One rod runs right across a walking toy and turns the legs on both sides. Distances are from its middle, the same each way. A plastic output shaft is moulded over it out to 18.2 mm. A push-on sleeve follows to 21.7 mm, then a fixed leg from 21.9 to 28.9 mm with a 2.18 mm running hole. A plastic crank starts at 29.1 mm, with a 1.99 mm bore 8.1 mm deep whose inner end may be shaped to suit. The cranks must stop by themselves and must be impossible to fit out of step. In the worst case 10.7 N presses sideways at 42.6 mm, and the drive stalls at 0.078 N m. Indoor use; 50,000 a year.

Bending just outside the plastic shaft decides the material: 10.7 N × 24.4 mm = 261 N mm, or 332 MPa on a 2 mm rod. I use bolt steel 23MnB4, quenched and tempered to about 34 HRC, which leaves margin for a drop. Nickel keeps it from rusting.

The rod is 74.4 mm long, so each end meets the bottom of its crank's bore. That stops the crank and leaves the leg 0.2 mm free on each side.

Both ends have a flat 5.5 mm long, 0.6 mm from the axis. The flats lie in one plane, so bores with a matching D fit only in step. If both cranks share the stall torque, the flat presses on the plastic with about 25 MPa; if one side jams alone, with twice that.

The plastic shaft has to turn the rod too, and 0.078 N m is 78 N at the rod's surface. On a smooth rod only the plastic's shrinkage would grip, which I don't trust to last. So a diamond knurl, about 2.1 mm across, is rolled over the rod's middle 20 mm before hardening; the model shows it as a plain band of that size. The plastic in its grooves then carries the stall torque at about 1 MPa of shear. The knurl ends 8.2 mm inside the plastic, clear of the spot where bending decides the material.

Chamfers of 0.3 mm start the rod in its holes. Cutting, pointing and flatting all happen on the header, which suits this volume; the knurl takes one more pass, between rolling dies.

The model, in build123d:

```python
"""Axle. One rod through the output shaft. Its two flats lie in one plane; each end bottoms in a drive crank, which sets the end play."""

from build123d import *

PIN_D = 2
LEAD_IN = 0.3
END_PLAY = 0.2
LEG_WIDE = 7
HUB_BORE_DEEP = 8.1
KEY_AT, KEY_LONG = 0.6, 5.5  # the flat on each end: its distance from the axis, and its length
KNURL_D, KNURL_LONG = 2.1, 20  # diamond knurl that the output shaft is moulded over; drawn as a plain band, as wide as its crests
SLEEVE_LONG = 3.5
SHAFT_LONG = 36.4
INNER_X = SHAFT_LONG / 2 + SLEEVE_LONG + END_PLAY + LEG_WIDE / 2
HUB_X = INNER_X + LEG_WIDE / 2 + END_PLAY
AXLE_END = HUB_X + HUB_BORE_DEEP


def block(x0, x1, y0, y1, z0, z1, draft=0):
    """A block with these sizes at z0, which narrows by the draft on its way to z1."""
    with BuildPart() as part:
        with BuildSketch(Plane.XY.offset(z0)):
            with Locations(((x0 + x1) / 2, (y0 + y1) / 2)):
                Rectangle(x1 - x0, y1 - y0)
        extrude(amount=z1 - z0, taper=draft)
    return part.part


def key_flat(end, way):
    """What is taken from the +x side of a pin whose end lies at z = end and points the given way."""
    return block(KEY_AT, PIN_D, -PIN_D, PIN_D, end - way * KEY_LONG, end)


with BuildPart() as axle:
    Cylinder(PIN_D / 2, 2 * AXLE_END)
    chamfer(axle.edges().filter_by(GeomType.CIRCLE), LEAD_IN)
    Cylinder(KNURL_D / 2, KNURL_LONG)
    add([key_flat(way * AXLE_END, way) for way in (1, -1)], mode=Mode.SUBTRACT)

result = axle.part
```
